Needed: 100,000 covers a year to close a servo's gearbox, hold its upper bearings and mount it in a frame. Datum: lower seam z = 0, mid-case x = y = 0, in mm.

- Case below: 40.5 × 20.2; locating lips inside reach y = ±8.94, 0.8 high.
- Frame face at z = 0. Pads with 4.5 necks on 48 × 10 slide in from the ends.
- Output bearing: 6 × 12 × 3, x = 10, z 6.2 to 9.2, 240 N. The 6 mm shaft passes through; the horn turns above z = 10.5.
- Gear pins: 2 diameter, x = -1.25 and -10.25, ending at z = 8.0. Their bushes are 4.4 × 1.5 with a 5 × 0.2 flange, thrust faces at z = 6.3. A wheel of 14.5 diameter turns on the pin at x = -1.25, between z 3.7 and 5.9.
- Output gear: 17.2 diameter. Its lug, 2.6 wide, reaches radius 8.6 between z 3.2 and 6.0. Stop it at ±97° from +x against 1.99 N·m.
- Four 2 mm tapping screws at (±17.75, ±7.75) reach z = 5.7.
- Keep dust out.

The bearing, both gear pins and the stops must stay in line under load, so one moulding in PA6-GF30 holds them all. Its side walls are 1.1 mm thick. Internal ribs tie the three seats together and to the walls, and a 1.5 mm web joins the centre pin's seat to the bearing's.

Two buttresses lie flat against the lug at ±97°. The contact is 2.4 × 2.4 mm at a mean radius of 7.3 mm, so stall gives 1.99 / 0.0073 = 273 N, or 47 MPa. Their outer ends run into the side walls.

A lip with a 6.5 mm hole covers the bearing, leaving 0.25 mm round the shaft against dust. The mounting ears are 2.3 mm thick, with a gusset on each, and 2.3 mm slots let the pads' necks squeeze in from the ends. Corner posts have 1.6 mm pilot holes, 6.5 mm deep, for the tapping screws.

The part in CadQuery (millimetres):

```python
"""Gear cover, drawn at its height in the servo: the brief's z = 0 is at COVER_Z here."""

import math
import cadquery as cq

LENGTH, WIDTH, CORNER_R = 40.5, 20.2, 0.4
COVER_Z = 28.1
SHOULDER_Z = 36.1
DRAFT = 0.6
WALL, ROOT_R = 1.2, 0.3  # floors and roofs of the mouldings, and the radius where walls meet them
SCREW_X = 17.75
SCREW_Y = 7.75
SCREW_PILOT = 1.6
POST_R = 2.1  # corner posts round the case screws
EAR_SPAN, EAR_T, EAR_R = 56, 2.3, 2.2
MOUNT_X, MOUNT_Y, MOUNT_D, MOUNT_SLOT = 24, 5, 4.5, 2.3  # standard servo mounting, 48 x 10
EAR_PIT_X, EAR_PIT_D, EAR_PIT_H = 25, 2.2, 1.2
GUSSET_T, GUSSET_L, GUSSET_H = 1.4, 6.5, 2.4
PAD_Z, PAD_X, PAD_W, NECK_X, NECK_W = 37.5, -15.6, 19.7, -3, 18.8
DRUM_Z, DRUM_D = 38.3, 19.9
SHAFT_HOLE = 6.5  # the lip round it keeps dirt out of the upper bearing
COVER_WALL, PILOT_Z, RIB_T, BEARING_BOSS_Z = 1.1, 34.6, 1, 34.5
STOP_Z, STOP_Y, STOP_T = 31.7, 5.2, 2.8  # two buttresses take the stall torque: 270 N on a flat of 2.4 x 2.4, 47 MPa
FIRST_MODULE, MOTOR_PINION, FIRST_WHEEL = 0.3, 9, 51  # module and teeth of each mesh
LAST_MODULE, THIRD_PINION, OUTPUT_WHEEL = 0.5, 12, 33
OUTPUT_X = 10
CENTRE_X = OUTPUT_X - LAST_MODULE * (THIRD_PINION + OUTPUT_WHEEL) / 2
MOTOR_X = CENTRE_X - FIRST_MODULE * (MOTOR_PINION + FIRST_WHEEL) / 2
PIN_D = 2
PRESS = 0.04
PIN_PIT = 0.4
BUSH_D = 4.4
BUSH_L = 1.5
FLANGE_T = 0.2
BUSH_SEAT = BUSH_D - PRESS
UPPER_BUSH_Z = 34.4
BEARING_BORE, BEARING_D, BEARING_WIDTH, RING_T = 6, 12, 3, 0.8  # MR126
UPPER_BEARING_Z = 34.3
OUTPUT_PLAY = 0.15
LUG_W = 2.6
TRAVEL = 90
OVERTRAVEL = 7
STOP_ANGLE = TRAVEL + OVERTRAVEL
BUSH_BOSS_D = 6.6
CORNERS = [(sx, sy) for sx in (-1, 1) for sy in (-1, 1)]
SCREWS = [(sx * SCREW_X, sy * SCREW_Y) for sx, sy in CORNERS]


def level(z):
    return cq.Workplane("XY", origin=(0, 0, z))


def disc(z, d, *places):
    return level(z).pushPoints(places).circle(d / 2)


def strip(z, x0, x1, width):
    return level(z).center((x0 + x1) / 2, 0).rect(x1 - x0, width)


def rim_edges(part, z, d):
    """The circular edges of diameter d at height z."""
    return part.edges("%CIRCLE").filter(lambda e: abs(e.Center().z - z) < 1e-4 and abs(2 * e.radius() - d) < 1e-3)


def turned(*points):
    """A half section through points (diameter, z), revolved about the output."""
    section = cq.Workplane("XZ", origin=(OUTPUT_X, 0, 0)).polyline([(d / 2, z) for d, z in points]).close()
    return section.revolve(360, (0, 0, 0), (0, 1, 0))


output, pins = (OUTPUT_X, 0), [(CENTRE_X, 0), (MOTOR_X, 0)]
boss_z, stop_y = UPPER_BUSH_Z + FLANGE_T, WIDTH / 2 - COVER_WALL + 0.15
seat_d, seat_z, race_d = BEARING_D, UPPER_BEARING_Z + BEARING_WIDTH + OUTPUT_PLAY, BEARING_BORE + 3 * RING_T
lip_z = seat_z + OUTPUT_PLAY

outline = cq.Sketch().rect(LENGTH, WIDTH).vertices().fillet(CORNER_R)

# The plan of the room inside a wall and four corner posts
room = (
    cq.Sketch()
    .rect(LENGTH - 2 * COVER_WALL, WIDTH - 2 * COVER_WALL)
    .push([(sx * (SCREW_X + 5 - POST_R), sy * (SCREW_Y + 5 - POST_R)) for sx, sy in CORNERS])
    .rect(10, 10, mode="s")
    .reset()
    .vertices()
    .filter(lambda v: abs(v.X) < SCREW_X and abs(v.Y) < SCREW_Y)
    .fillet(POST_R)
    .reset()
    .vertices()
    .filter(lambda v: abs(v.X) > LENGTH / 2 - COVER_WALL - 1e-4 or abs(v.Y) > WIDTH / 2 - COVER_WALL - 1e-4)
    .fillet(1.5 * ROOT_R)
    .reset()
)

ears = (
    cq.Sketch()
    .rect(EAR_SPAN, WIDTH)
    .vertices()
    .fillet(EAR_R)
    .reset()
    .push([(sx * MOUNT_X, sy * MOUNT_Y) for sx, sy in CORNERS])
    .circle(MOUNT_D / 2, mode="s")
    .reset()
    .push([(sx * EAR_SPAN / 2, sy * MOUNT_Y) for sx, sy in CORNERS])
    .rect(EAR_SPAN - 2 * MOUNT_X, MOUNT_SLOT, mode="s")
    .reset()
    .clean()
    .vertices()
    .filter(lambda v: abs(abs(abs(v.Y) - MOUNT_Y) - MOUNT_SLOT / 2) < 1e-4)
    .fillet(0.25)
    .reset()
)

heel, toe = LENGTH / 2 - 0.5, LENGTH / 2 + GUSSET_L
gussets = (
    cq.Workplane("XZ")
    .polyline([(heel, COVER_Z + EAR_T), (toe, COVER_Z + EAR_T), (heel, COVER_Z + EAR_T + GUSSET_H)])
    .close()
    .extrude(GUSSET_T / 2, both=True)
    .mirror("YZ", union=True)
)

pad = (
    strip(SHOULDER_Z, PAD_X, NECK_X, PAD_W)
    .extrude(PAD_Z - SHOULDER_Z, taper=2)
    .union(strip(SHOULDER_Z, PAD_X + 1, OUTPUT_X, NECK_W).extrude(PAD_Z - SHOULDER_Z, taper=2))
)

# What the pad and drum enclose
low = SHOULDER_Z - WALL
hollow = (
    strip(low, PAD_X + WALL, OUTPUT_X, NECK_W - 2 * WALL)
    .extrude(PAD_Z - WALL - low, taper=2)
    .union(disc(low, DRUM_D - 2 * WALL, output).extrude(DRUM_Z - WALL - low, taper=2))
)


def flank(y, d):
    """The point at y on a line beside the lug's stopped centre line, d away from it."""
    a = math.radians(STOP_ANGLE)
    return OUTPUT_X + (y * math.cos(a) - d) / math.sin(a), y


# each lies flat against the lug's flank, and is widest at the roof
stop_h = PAD_Z - 0.2 - STOP_Z
near, far = LUG_W / 2, LUG_W / 2 + STOP_T
stops = (
    level(STOP_Z + stop_h)
    .polyline([flank(STOP_Y, near), flank(stop_y, near), flank(stop_y, far), flank(STOP_Y, far)])
    .close()
    .offset2D(stop_h * math.tan(math.radians(DRAFT)), "intersection")
    .extrude(-stop_h, taper=DRAFT)
    .mirror("XZ", union=True)
)

seat = turned((0, STOP_Z), (seat_d + 0.46, STOP_Z), (seat_d + 0.4, BEARING_BOSS_Z), (seat_d, BEARING_BOSS_Z + 0.35), (seat_d, seat_z),
              (race_d, seat_z), (race_d - 0.3, lip_z), (SHAFT_HOLE, lip_z), (SHAFT_HOLE, DRUM_Z), (0, DRUM_Z))  # the lip clears the inner ring

cover = (
    level(COVER_Z)
    .placeSketch(outline)
    .extrude(SHOULDER_Z - COVER_Z, taper=DRAFT)
    .union(level(COVER_Z).placeSketch(ears).extrude(EAR_T, taper=DRAFT))
    .union(gussets)
    .union(pad)
    .union(turned((0, SHOULDER_Z), (DRUM_D, SHOULDER_Z), (DRUM_D - 0.1, DRUM_Z), (0, DRUM_Z)))
)
cover = rim_edges(cover, DRUM_Z, DRUM_D - 0.1).fillet(0.2)

pocket = level(COVER_Z).placeSketch(room).extrude(SHOULDER_Z - WALL - COVER_Z, taper=DRAFT).faces(">Z").edges().fillet(ROOT_R)
cover = cover.cut(pocket).cut(hollow)

cover = (
    cover
    .union(disc(BEARING_BOSS_Z, BEARING_D + 2 * WALL, output).extrude(PAD_Z - BEARING_BOSS_Z, taper=-1))
    .union(disc(boss_z, BUSH_BOSS_D, *pins).extrude(PAD_Z - 0.2 - boss_z, taper=-1))
    # a web holds the last mesh's centres
    .union(strip(boss_z, CENTRE_X, OUTPUT_X, 1.5 * RIB_T).extrude(PAD_Z - 0.2 - boss_z, taper=-1))
    # ribs tie the three seats together and to the walls
    .union(strip(SHOULDER_Z - 1, PAD_X + 0.6, OUTPUT_X, RIB_T).extrude(PAD_Z - SHOULDER_Z + 0.8, taper=-1))
)
for x, _ in pins:
    cover = cover.union(strip(SHOULDER_Z - 1, x - RIB_T / 2, x + RIB_T / 2, NECK_W - 1).extrude(PAD_Z - SHOULDER_Z + 0.8, taper=-1))

cover = (
    cover
    .union(stops)
    .cut(seat)
    .cut(disc(UPPER_BUSH_Z, BUSH_SEAT, *pins).extrude(BUSH_L))
    .cut(disc(UPPER_BUSH_Z + BUSH_L, PIN_D + 0.3, *pins).extrude(PIN_PIT))
    .cut(disc(COVER_Z, SCREW_PILOT, *SCREWS).extrude(PILOT_Z - COVER_Z))
    .cut(disc(COVER_Z, EAR_PIT_D, (-EAR_PIT_X, 0), (EAR_PIT_X, 0)).extrude(EAR_PIT_H, taper=3))
)
cover = rim_edges(cover, COVER_Z, SCREW_PILOT).chamfer(0.3)
cover = rim_edges(cover, boss_z, BUSH_SEAT).chamfer(0.15)

result = cover
```
